A list of 100 microscope slides has to live inside the lid of their box.

- Datum: centre of the lid's ceiling, x along the box, z down into it.
- The ceiling is flat over 201.8 x 155.8 mm; beyond that it curves into the walls.
- The tallest slides come up to z = 1.2 mm when the box is shut, and must not be touched.
- It is written on by pen, about 2 N, with the lid lying open on a bench.
- Users replace it when the contents change, without tools and without harming the lid.
- It must stay up when the lid is shut, and take damp and dry rooms at -20 to 60 °C.
- One per box, 50,000 a year.

It must take ink, cost little and come out again, so it is white card, cut on a steel-rule die to a plain rectangle with 0.5 mm corners.

At 200 x 154 mm it uses nearly the whole ceiling for writing and leaves 0.9 mm free on every side. Card grows in damp air. This one has room to grow 0.9% in length before it meets the curved edge.

The thickness is 0.25 mm. By itself that leaves 0.95 mm above the tallest slide, and the card is stiffer than writing paper, so it lies flatter. The ceiling backs it under the pen.

Two spots of peelable glue would not keep it off the slides. On the card's long midline they leave 77 mm overhanging on each side, and card of 200 g/m² and 3 GPa sags there by about 2.2 mm, with only 0.95 mm free. If they are set 120 mm apart, growth of just 0.1% between them bows the card down by about 2.4 mm.

So the card has a peelable coat about 0.05 mm thick over its whole back, as on a removable label, except for a triangle at one corner, 15 mm along each edge, left bare to lift it by. That still leaves 0.9 mm above the tallest slide, and no holes or tabs are needed. The price is more glue on each card, with release paper over it until it is fitted, and the bare corner may curl down a little. Its tip is 10.6 mm from the glue, so it can touch a slide only if it curls to a radius under about 60 mm. The program draws the card without its glue.

CAD program (build123d, mm):

```python
"""Index card."""

from build123d import *

LINING_R = 0.5
CARD_T = 0.25
CARD_L, CARD_W = 200, 154  # on peelable glue all over but for one corner, so that it can be renewed
length = CARD_L
width = CARD_W
thickness = CARD_T

with BuildPart() as part:
    with BuildSketch():
        RectangleRounded(length, width, LINING_R)
    extrude(amount=thickness)

result = part.part
```
